- Holds two batteries, each 181 × 76 × 167 mm and 6 kg, side by side at the rear of a robot's hull. They must sit low and lift straight out.
- Datum: inner face of the rear wall x = 0, forward positive; top of the floor z = 0; middle y = 0.
- The floor is flat only from x = 218. Behind that it drops by 44 mm. Below z = 7 the rear wall slopes forward, 35 mm for every 53 mm down.
- M5 holes: in the floor at x = 237.5, y = ±28; in the wall at z = 56.5, y = ±60.
- Motor feet, 5 mm high, start at x = 217.5 and lie outside y = ±50.
- The opening above starts at x = 9 and is 158 mm wide.
- One 25 mm webbing strap goes round each battery.
- The hull pitches by up to 38° on stairs, with knocks.
- 20 a year.

The flat floor is missing just where the batteries stand, so the tray has to bridge the dip from the rear wall to the floor ahead. One sheet of 2 mm 5052, laser-cut and folded, does this without welding.

The back turns up the wall to its two screws, with a slanted fold that follows the wall's slope. In front, the sheet narrows to a tongue 88 mm wide, which passes between the motor feet to the floor screws.

Sides 24 mm high stiffen the span and stand 152.6 mm apart, 0.6 mm more than the two batteries. At 38° of pitch the batteries push along the tray with 118 × sin 38° = 73 N, which the straps and the folded back hold.

The straps run under the tray, where the dip leaves room. Their front slots are 31 × 2.2 mm; the rear windows are cut across the fold.

CAD program (CadQuery, mm):

```python
"""Battery tray, drawn where it stands in the robot: the brief's datum lies at x = -367.5, y = 0, z = 158.5."""

import math
import cadquery as cq


def polar(r, angle, centre=(0, 0)):
    return centre[0] + r * math.cos(math.radians(angle)), centre[1] + r * math.sin(math.radians(angle))


def both_sides(points):
    """The points and their mirror images across the x axis."""
    return [(x, side * y) for x, y in points for side in (-1, 1)]


CLEAR = {3: 3.4, 4: 4.5, 5: 5.5, 6: 6.6, 8: 9, 10: 11}
HULL_REAR = -370
FLOOR_Z = 156
BELLY_T = 2.5
BATTERY, BATTERY_X, BATTERY_TRAY_T, STRAP_W = (181, 76, 167), -266, 2, 25
BATTERY_Z = FLOOR_Z + BELLY_T + BATTERY_TRAY_T
BATTERY_TRAY_FEET, BATTERY_TRAY_BOLTS = both_sides([(-130, 28)]), [(-60, 215), (60, 215)]

t, rear, half = BATTERY_TRAY_T, HULL_REAR + BELLY_T, BATTERY[1] + 0.3 + BATTERY_TRAY_T
low = BATTERY_Z - t
slope = math.degrees(math.atan2(172 - low, -9))

# the floor and the rear wall, one folded sheet; inside radii are one thickness
outer = [(rear, 172), (rear + 9, low)]
inner = [
    (rear + t, 172 + t * math.tan(math.radians((slope - 90) / 2))),
    (rear + 9 + t * math.tan(math.radians((180 - slope) / 2)), low + t),
]
tray = (
    cq.Workplane("XZ")
    .polyline([(rear, 228), *outer, (-118, low), (-118, low + t), *inner[::-1], (rear + t, 228)])
    .close()
    .extrude(half - 2 * t - 0.5, both=True)
)
for corners, radius in ((outer, 2 * t), (inner, t)):
    for x, z in corners:
        tray = tray.edges(cq.selectors.NearestToPointSelector((x, 0, z))).fillet(radius)

# the side walls
channel = (
    cq.Workplane("XY", origin=(-240, 0, low))
    .box(140, 2 * half, 24, centered=(True, True, False))
    .edges("|X and <Z")
    .fillet(2 * t)
)
hollow = (
    cq.Workplane("XY", origin=(-240, 0, low + t))
    .box(150, 2 * (half - t), 24, centered=(True, True, False))
    .edges("|X and <Z")
    .fillet(t)
)
tray = tray.union(channel.cut(hollow))

# the tongue passes between the motor brackets
notch = (
    cq.Workplane("XY", origin=(-152, 44, low))
    .box(42, half - 44, t, centered=False)
    .edges("|Z")
    .edges("<X")
    .edges("<Y")
    .fillet(5)
)
tray = tray.cut(notch).cut(notch.mirror("XZ"))

floor = cq.Workplane("XY", origin=(0, 0, low))
tray = tray.cut(floor.pushPoints(BATTERY_TRAY_FEET).circle(CLEAR[5] / 2).extrude(t))
tray = tray.cut(
    cq.Workplane("YZ", origin=(rear, 0, 0)).pushPoints(BATTERY_TRAY_BOLTS).circle(CLEAR[5] / 2).extrude(t)
)
tray = tray.cut(
    cq.Workplane("XY", origin=(0, 0, low))
    .pushPoints(both_sides([(BATTERY_X + BATTERY[0] / 2 + 0.75, BATTERY[1] / 2)]))
    .slot2D(STRAP_W + 6, 2.2, 90)
    .extrude(t)
)

# the straps' rear windows reach across the bend
edge = polar(6, slope, (rear + 9, low))
window = [(rear + 14, low - 1), (rear + 14, low + 6), polar(4, slope - 90, edge), polar(4, slope + 90, edge), (rear, low - 1)]
for side in (-1, 1):
    tray = tray.cut(
        cq.Workplane("XZ", origin=(0, side * BATTERY[1] / 2, 0))
        .polyline(window)
        .close()
        .extrude(STRAP_W / 2 + 3, both=True)
    )

result = tray
```
